Two of these stand across a 29 kg underwater vehicle and carry it on deck; 80 a year. Datum is the centre line at the underside of two keel rails, which lie at ±50 mm and send M5 screws down. The floor is 235 mm below. Each foot takes up to 106 N. A can 117 mm across passes between the legs, centred 152 mm below. Screws of 4.2 mm pass through into ties at ±114 (84 and 116 below) and skids at ±103 (198 and 210 below). Corner brackets take 4.2 mm thread-forming screws at ±132 (187 below) and ±123 (223 below). The front one also holds a 3.6 kg payload plate: seven M4 within ±16, 10 to 43 above; two of 4.2 mm at ±46, 69 below; three M5 on a 44 mm circle, 31 below.

Everything meets this part from front, back or above, so a flat plate will do: 10 mm HDPE, routed. Both positions get the full set of holes, which means one part to make and stock.

The plate is an arch. Its crosspiece is 87 mm deep and ends 6.5 mm above the can. A tongue rises 53 mm between the keel rails to reach the upper payload screws.

The legs spread to feet 75 mm wide, ending 171 mm from the centre. With 106 N on a foot's outer edge, the leg's narrowest part, about 45 mm wide, bends by 106 × 55 = 5.8 N m, or under 2 MPa. HDPE carries that without much creep. Fore and aft the thin plate is soft, and relies on the ties and skids.

The keel screws run into cross dowels in 10.2 mm holes, 12 mm under the shoulders, because thread in the plate's edge would strip.

The part in FreeCAD (millimetres):

```python
"""Leg frame. x runs across and y up from the hull's axis, so the underside of the keel rails is at y = -231; the front face lies on z = 0."""

import math
import FreeCAD as App
import Part
from FreeCAD import Vector

HULL_Z = 466  # hull's axis above the floor
MID_Z = -56  # from the hull's axis; RAIL_W, the keel rails' upper and lower edges, counts down from here
THIN_PLATE = 10  # thickness of this plate and of the skids
EDGE_R = 2  # on the edges of routed plates
CLEAR = {2: 2.4, 3: 3.4, 4: 4.5, 5: 5.5, 6: 6.6, 8: 9, 10: 11, 12: 13.5}
PILOT = {2.2: 1.7, 2.9: 2.3, 4.2: 3.3}  # for thread-forming screws
BARREL_HOLE = 10.2
RAIL_X = 50
RAIL_W = (140, 175)
LEG_HALF = [(24, -178, 6), (32, -231, 5), (66, -231, 10), (131, -296, 30), (171, -HULL_Z, 5), (96, -HULL_Z, 4), (96, -424, 20), (100, -388, 20), (92, -318, 24)]
LEG_POCKETS, LEG_POCKET = ((128, -333), (132, -348)), (10, 12, 1.5)  # in the front face, by the outer edge
TIE_X = 114
TIE_SCREWS = (-347, -315)
SKID_X, SKID_SCREWS = 103, (-441, -429)
LEG_BARREL = 12  # cross dowels for the keel screws, under the leg frame's shoulder
KNEE, TOE = (32, 14, 20, -418), (23, 8, 14, -454)  # brackets of the skids: length of a leg, of the gusset, height, y
KNEE_END = 8
DUMMY_Z = -262
HANGER_SCREWS = ((-16, -212), (0, -212), (16, -212), (-8, -221), (8, -221), (-14, -188), (14, -188))
MOUNT_PCD = 44
SADDLE_SCREW = (46, -38)


def outline(corners):
    """A face through corners (x, y, radius)."""
    return Part.Face(Part.Wire(path(corners)))


def path(corners):
    """Lines and arcs through the corners."""
    points, ends = [Vector(x, y, 0) for x, y, _ in corners], []
    for k, (corner, here) in enumerate(zip(corners, points)):
        back = (points[k - 1] - here).normalize()
        on = (points[(k + 1) % len(points)] - here).normalize()
        half, size = back.getAngle(on) / 2, corner[2]
        run = size / math.tan(half)
        crown = here + (back + on).normalize() * (size / math.sin(half) - size)
        ends.append((here + back * run, crown, here + on * run))
    edges = []
    for k, (start, crown, end) in enumerate(ends):
        edges.append(Part.Arc(start, crown, end).toShape())
        edges.append(Part.LineSegment(end, ends[(k + 1) % len(ends)][0]).toShape())
    return edges


def flipped(corners):
    return [(-x, y, radius) for x, y, radius in reversed(corners)]


def whole(half):
    return [*half, *flipped(half)]


def pairs(points):
    return [(side * p[0], *p[1:]) for p in points for side in (1, -1)]


def polar(radius, angle):
    return radius * math.cos(math.radians(angle)), radius * math.sin(math.radians(angle))


def circle_of(radius, count, first=0):
    return [polar(radius, first + 360 * k / count) for k in range(count)]


def holes(points, diameter):
    """Cylinders right through the plate."""
    return [Part.makeCylinder(diameter / 2, THIN_PLATE + 2, Vector(x, y, -THIN_PLATE - 1)) for x, y in points]


MOUNT_BOLTS = [(x, y + DUMMY_Z) for x, y in circle_of(MOUNT_PCD / 2, 3, 90)]
SADDLE_BOLTS = pairs([(SADDLE_SCREW[0], SADDLE_SCREW[1] + DUMMY_Z)])
KNEE_X = SKID_X + THIN_PLATE / 2


def leg_pockets():
    half = [(LEG_POCKET[0] / 2, end * LEG_POCKET[1] / 2, EDGE_R + 0.2) for end in (-1, 1)]
    pocket = outline(whole(half)).extrude(Vector(0, 0, -LEG_POCKET[2]))
    return [pocket.translated(Vector(x, y, 0)) for x, y in pairs(LEG_POCKETS)]


legs = outline(whole(LEG_HALF)).extrude(Vector(0, 0, -THIN_PLATE))
legs = legs.makeFillet(EDGE_R, [e for e in legs.Edges if e.BoundBox.ZLength < THIN_PLATE / 2])
legs = legs.cut(leg_pockets())

cuts = holes(pairs([(KNEE_X + leg - KNEE_END, z) for leg, _, _, z in (KNEE, TOE)]), PILOT[4.2])
cuts += holes(pairs([(TIE_X, z) for z in TIE_SCREWS] + [(SKID_X, z) for z in SKID_SCREWS]), CLEAR[4])
cuts += holes([*SADDLE_BOLTS, *HANGER_SCREWS], CLEAR[4])
cuts += holes(MOUNT_BOLTS, CLEAR[5])
cuts += holes(pairs([(RAIL_X, MID_Z - RAIL_W[1] - LEG_BARREL)]), BARREL_HOLE)
legs = legs.cut(cuts)

keel_screws = [
    Part.makeCylinder(CLEAR[5] / 2, LEG_BARREL, Vector(x, MID_Z - RAIL_W[1], -THIN_PLATE / 2), Vector(0, -1, 0))
    for x in (RAIL_X, -RAIL_X)
]
legs = legs.cut(keel_screws)

result = legs
Part.show(result)
```
